The palm of a left robotic hand joins the wrist to all five digits and guides their ten 0.8 mm pull lines. From a point at mid-depth of its wrist face, 33.2 mm from the thumb-side end (x away from the thumb, z to the fingers), it stands on two ears, 18 mm deep, at x = -22 to -16 and 13.5 to 19.5; an M8 bolt crosses them at z = -7, with a steel spacer on it from x = -9 to 13.5, and the clevis between them begins at z = -14.6. The lines come from a hole at x = -4, z = -18. Index and middle finger have forks 8.25 and 8.5 mm wide on M3 pins at (-34.7, 84.7) and (-10.9, 87.5), leaning 7 and 4 degrees to the thumb. The thumb block swings on an M8 bolt from (-26.7, 14), leaning 7 degrees, and two folding sections on another from (31, 17.3), leaning 41 degrees; they take 29 and 56 mm of bolt. Each flexing line pulls up to 129 N. Sensor wires may follow later. Yearly need: 20.

Everything meets here in odd directions, and only 20 are needed, so I print it in PLA, 18 mm thick, lying on its back. The curved line channels are then formed with the piece, and only bolt and pin holes are drilled.

Two lugs, 14 mm long, reach down beside the ears. They end 0.6 mm above the clevis, so the ear tops are the only seat. The wrist holes are 8.4 mm, which lets the palm settle on that seat before the bolt is drawn. The hinge bolts get 8.2 mm, and their thin nuts drop into slots from the back.

Line channels are 2.5 mm wide. Where a flexing line leaves at a hinge, the mouth is rounded to 3 mm radius, because the line bends there under full pull. Five further channels of 2 mm are left for sensor wires.

Each finger stands on a grooved tongue half as wide as the finger. The face below it is bevelled on the palm side, so the finger can close.

CAD program (CadQuery, mm):

```python
"""Palm."""

import math
import cadquery as cq

PLAY, LEAD_IN = 0.3, 0.4  # between printed faces that move; chamfer at the mouth of a bore
PILOT = {2.2: 1.7, 2.5: 1.9, 2.9: 2.3, 3: 2.3}  # for screws that cut their own thread
CLEAR = {2: 2.3, 2.2: 2.5, 2.5: 2.8, 2.9: 3.2, 3: 3.3, 8: 8.4}
LINE_D = 0.8
RING_LINE_R = (6, 7)
PALM_T = 18
PALM_EDGE = 0.6
KNUCKLE_BEVEL = 3
KNUCKLE_LAND = 8
PALM_LUGS, BOLT_DROP, LUG_L, LUG_R = [(-16, -9), (19.5, 26)], 7, 14, 6  # the lugs end clear of the clevis
HINGE_GAP = 7.3
PIVOT_HOLE = 8.2
DIAGONAL_AT, DIAGONAL_LEAN, DIAGONAL_L, DIAGONAL_EAR, DIAGONAL_BOLT = (31, 17.3), 41, 56.7, 6.5, 71
POCKET_AT, POCKET_LEAN, POCKET_L, POCKET_OUT, THUMB_SEAT, THUMB_BOLT = (-26.7, 14), 7, 29.5, 8.2, 4, 42
NUT_AF = 13
NUT_T = 4
NUT_WALL = 2.4  # before the two nuts in the back of the palm
PALM_HEEL, PALM_WAIST, DIAGONAL_TIP = -33.2, 4.4, [(6.7, -DIAGONAL_EAR), (8.4, 2 - DIAGONAL_EAR), (10.5, 0)]
PALM_NOTCH = [(-18.2, 69.5), (-24.5, 69)]  # between index and middle finger
WINDOW = 6.2
LITTLE_LUGS, RING_LUGS = (PLAY, 4.8, 21.5, 26.5), (26.5 + PLAY, 31.5, 50.5, DIAGONAL_L - PLAY)  # along the diagonal bolt
BLOCK_LUGS = (PLAY, 5.5, 24, POCKET_L - PLAY)
BACK_PILOTS = [(-14.5, 4), (21, 4), (-23.5, 64)]  # for the back covers of a full hand
MOUTH_X, MOUTH_PITCH, MOUTH_Y, CHANNEL_D, SPARE_D = -6.7, 3.8, 4.7, 2.5, 2  # fifteen channel mouths
WINDOW_SLOPES = {"thumb": 0.5, "ring": 0.2, "little": 0.2}  # of the channels along a palm bolt, before its window
CHANNEL_WAYS = {  # through the palm
    "thumb": [(-9.5, 12), (-15, 24)],
    "index": [(-8.5, 20), (-21.8, 51)],
    "middle": [(-3.5, 18), (-14.5, 47), (-17.9, 60), (-15.5, 69.5)],
    "ring": [(1.8, 16), (-2.5, 36)],
    "little": [(9.5, 8), (12, 16.5)],
}
DIGITS = {
    "index": dict(at=(-34.7, 84.7), lean=7, width=15.5, radius=7, back=8, arm=5.2),
    "middle": dict(at=(-10.9, 87.5), lean=4, width=16, radius=7, back=8.5, arm=5.2),
}
PIN_HOLE = 3.3
GROOVE_W = 2.4
GROOVE_ROOM = 1.7
LIP_R, LIP_TURN, WRIST_LIP_TURN = 3, 50, 25  # a mouth's radius, and through how many degrees it turns: at the hinges, and in the palm's wrist face
LIP_DEPTH = LIP_R * math.sin(math.radians(LIP_TURN))
LIP_INSET = 0.5  # a flexor's passage lies so much nearer the pin than its arm, which leaves a wall before the rounded mouth
CAM_SHARE = 0.38  # a tongue's cam is so much of its radius long: the extensor then takes what the servo's pulley pays out
TONGUE_EDGE = 0.6
DIAGONAL = cq.Location((DIAGONAL_AT[0], 0, DIAGONAL_AT[1]), (0, 1, 0), -DIAGONAL_LEAN)  # z along the bolt, x out of the palm
POCKET = cq.Location((POCKET_AT[0], 0, POCKET_AT[1]), (0, 1, 0), -POCKET_LEAN)  # z along the thumb's bolt, x into the palm


def at(place, x, y, z):
    """A point of a placed frame, in the frame around it."""
    return cq.Vector(*(place * cq.Location((x, y, z))).toTuple()[0])


def flat(place, x, z):
    """The same in the palm's outline."""
    point = at(place, x, 0, z)
    return point.x, point.z


def way(place, x, y, z):
    return at(place, x, y, z) - at(place, 0, 0, 0)


def rod(start, end, d, end_d=None):
    """A cylinder from start to end, or a cone if end_d is given."""
    run = end - start
    if end_d is None:
        return cq.Solid.makeCylinder(d / 2, run.Length, start, run)
    return cq.Solid.makeCone(d / 2, end_d / 2, run.Length, start, run)


def bore(start, end, d, lead=LEAD_IN):
    """A hole with a lead-in at its start."""
    along = (end - start).normalized()
    mouth = rod(start - along * 0.1, start + along * (lead + 0.1), d + 2 * lead + 0.2, d - 0.2)
    return cq.Workplane(obj=rod(start, end, d)).union(mouth)


def mouth_plane(point, heading):
    """At the end of a passage: z out of it, and y toward the back of the hand."""
    return cq.Plane(point, cq.Vector(0, 1, 0).cross(heading), heading)


def channel(path, d=CHANNEL_D):
    """A round passage along a path, to be cut from a piece."""
    count = 6 + round(path.Length() / 5)
    sections = []
    for k in range(count):
        t = k / (count - 1)
        plane = mouth_plane(path.positionAt(t), path.tangentAt(t))
        sections.append(cq.Workplane(plane).circle(d / 2).val())
    return cq.Solid.makeLoft(sections)


def bell(plane, turn=LIP_TURN):
    """A channel's mouth, rounded all round, to be cut from a piece."""
    r = CHANNEL_D / 2

    def lip(angle):
        return r + LIP_R - LIP_R * math.cos(math.radians(angle)), LIP_R * math.sin(math.radians(angle))

    rim = lip(turn)
    section = (
        cq.Workplane("XZ")
        .moveTo(0, 0)
        .lineTo(r, 0)
        .threePointArc(lip(turn / 2), rim)
        .lineTo(rim[0], rim[1] + r)
        .lineTo(0, rim[1] + r)
        .close()
    )
    return section.revolve(360, (0, 0), (0, 1)).val().moved(plane.location)


def knuckle_place(name):
    """The digit's first pin, in the piece that carries it."""
    digit = DIGITS[name]
    x, z = digit["at"]
    return cq.Location((x, PALM_T / 2 - digit["back"], z), (0, 1, 0), -digit["lean"])


def line_at(name, row):
    """The y of the taut flexor (row -1) or extensor (1) at the pin; the two arms are as the radii (RING_LINE_R) at which the servo's pulley winds the two lines."""
    return row * DIGITS[name]["arm"] * RING_LINE_R[row < 0] / RING_LINE_R[True]


def hole_at(name, row, d):
    """The y of that line's passage beside the pin; it is d across, and the line lies on its palm side."""
    return line_at(name, row) + abs(row) * (d - LINE_D) / 2 + LIP_INSET * (row < 0)


def groove(name):
    """A tongue's groove; it leaves a cam for the extensor, which points to the tongue's tip, and whose front holds the flexor at its arm."""
    r, arm = DIGITS[name]["radius"], line_at(name, 1)
    slot = (
        cq.Sketch()
        .push([(arm + GROOVE_ROOM - 10, 0)])
        .rect(20, 2 * (r + PLAY))
        .reset()
        .push([(0, r * CAM_SHARE / 2)])
        .slot(r * CAM_SHARE, 2 * arm - LINE_D, angle=90, mode="s")
        .reset()
        .push([(line_at(name, -1) + arm, 0)])
        .circle(arm - LINE_D / 2, mode="s")
        .reset()
    )
    return cq.Workplane("YZ", origin=(-GROOVE_W / 2, 0, 0)).placeSketch(slot).extrude(GROOVE_W)


def tongue(r, back, width):
    """Round on the palm side; its square back corner is the stop at straight."""
    middle = r * math.sin(math.radians(45))
    return (
        cq.Workplane("YZ", origin=(-width / 2, 0, 0))
        .moveTo(0, r)
        .lineTo(back, r)
        .lineTo(back, -r - 2)
        .lineTo(-r, -r - 2)
        .lineTo(-r, 0)
        .threePointArc((-middle, middle), (0, r))
        .close()
        .extrude(width)
        .faces("|X")
        .edges()
        .filter(lambda edge: edge.Center().z > 0 or edge.Center().y < 1 - r)
        .chamfer(TONGUE_EDGE)
    )


def knuckle(piece, name):
    """Bevels the piece in work, so that the finger can close, and adds the digit's first tongue."""
    digit, place = DIGITS[name], knuckle_place(name)
    r, back, width = digit["radius"], digit["back"], digit["width"] / 2
    front, top = back - PALM_T, -r - PLAY
    corners = [(front - (front + KNUCKLE_LAND) * u, top + KNUCKLE_BEVEL * v) for u, v in ((-0.5, 0.5), (1.5, 0.5), (-0.5, -1.5))]
    bevel = cq.Workplane("YZ", origin=(-width - 1.5, 0, 0)).polyline(corners).close().extrude(2 * width + 3)
    return (
        piece.cut(bevel.val().moved(place))
        .union(tongue(r, back, width).val().moved(place))
        .cut(groove(name).val().moved(place))
        .cut(rod(at(place, -width / 2, 0, 0), at(place, width / 2, 0, 0), PIN_HOLE))
    )


def window_middle(name):
    lugs = {"ring": RING_LUGS, "little": LITTLE_LUGS, "thumb": BLOCK_LUGS}[name]
    return (lugs[1] + lugs[2]) / 2


def knuckle_mouth(name, row):
    """Where a channel ends under a knuckle; row is -1 for the flexor, whose rounded mouth follows, and 1 for the extensor."""
    return at(knuckle_place(name), 0, hole_at(name, row, CHANNEL_D), -DIGITS[name]["radius"] - PLAY - (LIP_DEPTH if row < 0 else -0.5))


def knuckle_elbow(name):
    """A flexor's mouth at a finger joint, to be cut from a piece: it curves toward the palm side, so that the line leaves it on a tangent at every angle of the joint."""
    place = knuckle_place(name)
    plane = cq.Plane(knuckle_mouth(name, -1), way(place, 1, 0, 0), way(place, 0, 0, 1))
    drop = -(LIP_R + CHANNEL_D / 2)
    return cq.Workplane(plane).circle(CHANNEL_D / 2).revolve(LIP_TURN + 15, (0, drop), (1, drop)).val()


def palm_channel(name, row):
    """From throat to throat; a spare one runs from face to face."""
    x, y = MOUTH_X + list(CHANNEL_WAYS).index(name) * MOUTH_PITCH, row * MOUTH_Y
    if name in WINDOW_SLOPES:
        place, out = (POCKET, -1) if name == "thumb" else (DIAGONAL, 1)
        slope = WINDOW_SLOPES[name]
        heading = way(place, out, 0, slope).normalized()
        end = at(place, -out * HINGE_GAP, y, window_middle(name) - slope) - heading * (LIP_DEPTH if row else -1)
    else:
        end, heading = knuckle_mouth(name, row), way(knuckle_place(name), 0, 0, 1)
    start = (x, y, LIP_R * math.sin(math.radians(WRIST_LIP_TURN)) if row else -0.5)
    between = [(u, y + (end.y - y) * (v / end.z) ** 3, v) for u, v in CHANNEL_WAYS[name]]
    return cq.Edge.makeSpline([cq.Vector(p) for p in [start, *between, end]], [cq.Vector(0, 0, 1), heading])


def palm_channels(name):
    """A digit's three channels through the palm, to be cut from it; the middle one is spare, for sensor wires."""
    cuts = [channel(palm_channel(name, 0), SPARE_D)]
    for row in (-1, 1):
        path = palm_channel(name, row)
        cuts += [channel(path), bell(mouth_plane(path.positionAt(0), path.tangentAt(0) * -1), WRIST_LIP_TURN + 5)]
        if name in WINDOW_SLOPES:
            cuts.append(bell(mouth_plane(path.positionAt(1), path.tangentAt(1))))
    if name not in WINDOW_SLOPES:
        cuts.append(knuckle_elbow(name))
    return cq.Workplane("XY").newObject(cuts)


def nut_slot(place, z):
    """Takes a thin M8 nut from the back of the palm, on the bolt that is z of place."""
    half = NUT_AF / 2 + 0.15
    corner = half * math.tan(math.radians(30))
    slot = [(-half, PALM_T), (-half, -corner), (0, -2 * corner), (half, -corner), (half, PALM_T)]
    return cq.Workplane("XY", origin=(0, 0, z)).polyline(slot).close().extrude(NUT_T + PLAY).val().moved(place)


def crest(name):
    """The two corners of the face that a knuckle stands on."""
    digit = DIGITS[name]
    return [flat(knuckle_place(name), side * (digit["width"] / 2 + 0.2), -digit["radius"] - PLAY) for side in (1, -1)]


half, right = PALM_T / 2, PALM_LUGS[1][1]
corners = [(PALM_HEEL, 0), (right, 0), (right, PALM_WAIST)]
corners += [flat(DIAGONAL, x, z) for x, z in (*DIAGONAL_TIP, (-HINGE_GAP, 0), (-HINGE_GAP, DIAGONAL_L), (WINDOW, DIAGONAL_L))]
corners += [*crest("middle"), *PALM_NOTCH, *crest("index")]
corners += [flat(POCKET, x, z) for x, z in ((-POCKET_OUT, POCKET_L), (HINGE_GAP, POCKET_L), (HINGE_GAP, 0), (-POCKET_OUT, 0))]
palm = (
    cq.Workplane("XZ", origin=(0, half, 0))
    .polyline(corners)
    .close()
    .extrude(PALM_T)
    .faces("<Y")
    .edges()
    .chamfer(PALM_EDGE)
)

for left, right in PALM_LUGS:
    lug = (
        cq.Workplane("YZ", origin=(left, 0, 0))
        .center(0, (1 - LUG_L) / 2)
        .rect(PALM_T, LUG_L + 1)
        .extrude(right - left)
        .edges("|X and <Z")
        .fillet(LUG_R)
    )
    palm = palm.union(lug).cut(bore(cq.Vector(right, 0, -BOLT_DROP), cq.Vector(left, 0, -BOLT_DROP), CLEAR[8]))

palm = knuckle(palm, "index")
palm = knuckle(palm, "middle")

palm = palm.cut(bore(at(DIAGONAL, 0, 0, -DIAGONAL_EAR), at(DIAGONAL, 0, 0, DIAGONAL_BOLT - DIAGONAL_EAR + 0.8), PIVOT_HOLE))
palm = palm.cut(nut_slot(DIAGONAL, DIAGONAL_L + NUT_WALL))

flat_r = 6.7
side = flat_r * math.tan(math.radians(22.5))
octagon = [
    (flat_r, -side), (flat_r, side), (side, flat_r), (-side, flat_r),
    (-flat_r, side), (-flat_r, -side), (-side, -flat_r), (side, -flat_r),
]
seat = cq.Workplane("XY", origin=(0, 0, -THUMB_SEAT)).polyline(octagon).close().extrude(-12)  # eight-sided, so that its roof prints without support
palm = palm.cut(seat.val().moved(POCKET))
palm = palm.cut(bore(at(POCKET, 0, 0, -THUMB_SEAT), at(POCKET, 0, 0, THUMB_BOLT - THUMB_SEAT + 0.8), PIVOT_HOLE))
palm = palm.cut(nut_slot(POCKET, POCKET_L + NUT_WALL))

for name in CHANNEL_WAYS:
    palm = palm.cut(palm_channels(name))

pilots = cq.Workplane("XZ", origin=(0, half, 0)).pushPoints(BACK_PILOTS).circle(PILOT[2.9] / 2).extrude(4)
palm = palm.cut(pilots)

result = palm
```
